Sheets like this build up the two 9 mm rotor cores of a stepper motor that makes 200 steps a turn with two phases, at up to 600 rpm. All places are from the axis, and round sizes are diameters: the stator's bore is 26 mm and the gap should be 0.05 mm, the shaft's seat is 5.05 mm and must grip the core, and a ring magnet of 24 × 6 mm lies against one end. The assembly press holds each core on two pins, 8.5 mm either side of the axis, and two identical cores put on back to back, each over its own pair of pins in line with the other's, must end up half a tooth pitch apart; each motor takes 34 sheets like this, 17 million a year, and two end sheets, one a core, which have holes in place of the dimples and lie at the end away from the magnet.

Two hundred steps in four switching states ask for 50 teeth. At 25.9 mm the pitch is 1.63 mm. I make the teeth 0.6 mm wide at the tip and 0.8 mm deep, with gaps that narrow to 0.7 mm at the root, so each tooth is broader where it starts.

The sheet is 0.5 mm M400-50A from a progressive die that cuts the gaps before the blank. Laminating limits eddy currents, as the flux alternates at 500 Hz at top speed. Four half-sheared dimples, 1.5 mm across and 0.25 mm high, press into pits 0.02 mm tighter in the next sheet, so cores leave the die in one piece.

The two pin holes, 1.5 mm, lie a quarter of a pitch from the middle of a gap. Turning a core over puts that quarter on the other side, so two equal cores come out half a pitch apart, and one tool makes both.

The bore is reamed to 5.035 mm for a light press fit, and the teeth are ground.

The model, in CadQuery:

```python
"""Rotor lamination."""

import math
import cadquery as cq

CORE_SEAT_D = 5.05
SHEET = 0.5
BORE_D = 26
DIMPLE_D, DIMPLE_H, DIMPLE_GRIP = 1.5, 0.25, 0.02  # interlocks
AIR_GAP = 0.05
ROTOR_D = BORE_D - 2 * AIR_GAP
ROTOR_TEETH = 50
TOOTH_TIP, TOOTH_DEPTH, GAP_ROOT = 0.6, 0.8, 0.7
CORE_BORE = CORE_SEAT_D - 0.015  # a light press fit, with retaining adhesive; at its loosest, 0.005, a core bears 4 N m
CORE_DIMPLES, CORE_DIMPLE_R = 4, 8.5
CLOCK_HOLE_D = 1.5  # two, for the press's pins, a quarter of a pitch off a gap: cores put on back to back stand half a pitch apart
STEP_ANGLE = 360 / (4 * ROTOR_TEETH)


def turned(point, degrees):
    """A point (x, y), turned about the axis."""
    c, s = math.cos(math.radians(degrees)), math.sin(math.radians(degrees))
    return (point[0] * c - point[1] * s, point[0] * s + point[1] * c)


def both_sides(half):
    """An outline that is symmetric about x, from its half on the -y side."""
    return half + [(x, -y) for x, y in reversed(half) if abs(y) > 1e-6]


CORE_DIMPLE_SPOTS = [turned((CORE_DIMPLE_R, 0), (k + 0.5) * 360 / CORE_DIMPLES) for k in range(CORE_DIMPLES)]
CLOCK_SPOTS = [(side * CORE_DIMPLE_R, 0) for side in (1, -1)]


def gap_outline(reach):
    """A gap between two rotor teeth, along +x, out to reach."""
    root, rim = ROTOR_D / 2 - TOOTH_DEPTH, ROTOR_D / 2
    mouth = math.pi * ROTOR_D / ROTOR_TEETH - TOOTH_TIP
    return both_sides([(root, -GAP_ROOT / 2), (rim, -mouth / 2), (reach, -mouth / 2)])


gaps = cq.Workplane("XY")
for k in range(ROTOR_TEETH):
    angle = STEP_ANGLE + k * 360 / ROTOR_TEETH
    gaps = gaps.polyline([turned(point, angle) for point in gap_outline(BORE_D)]).close()
gaps = gaps.extrude(SHEET)

pips = (
    cq.Workplane("XY")
    .workplane(offset=SHEET)
    .pushPoints(CORE_DIMPLE_SPOTS)
    .circle(DIMPLE_D / 2)
    .extrude(DIMPLE_H)
)

sheet = (
    cq.Workplane("XY")
    .circle(ROTOR_D / 2)
    .circle(CORE_BORE / 2)
    .pushPoints(CLOCK_SPOTS)
    .circle(CLOCK_HOLE_D / 2)
    .extrude(SHEET)
    .cut(gaps)
    .pushPoints(CORE_DIMPLE_SPOTS)
    .circle((DIMPLE_D - DIMPLE_GRIP) / 2)
    .cutBlind(DIMPLE_H)
    .union(pips)
)

result = sheet
```
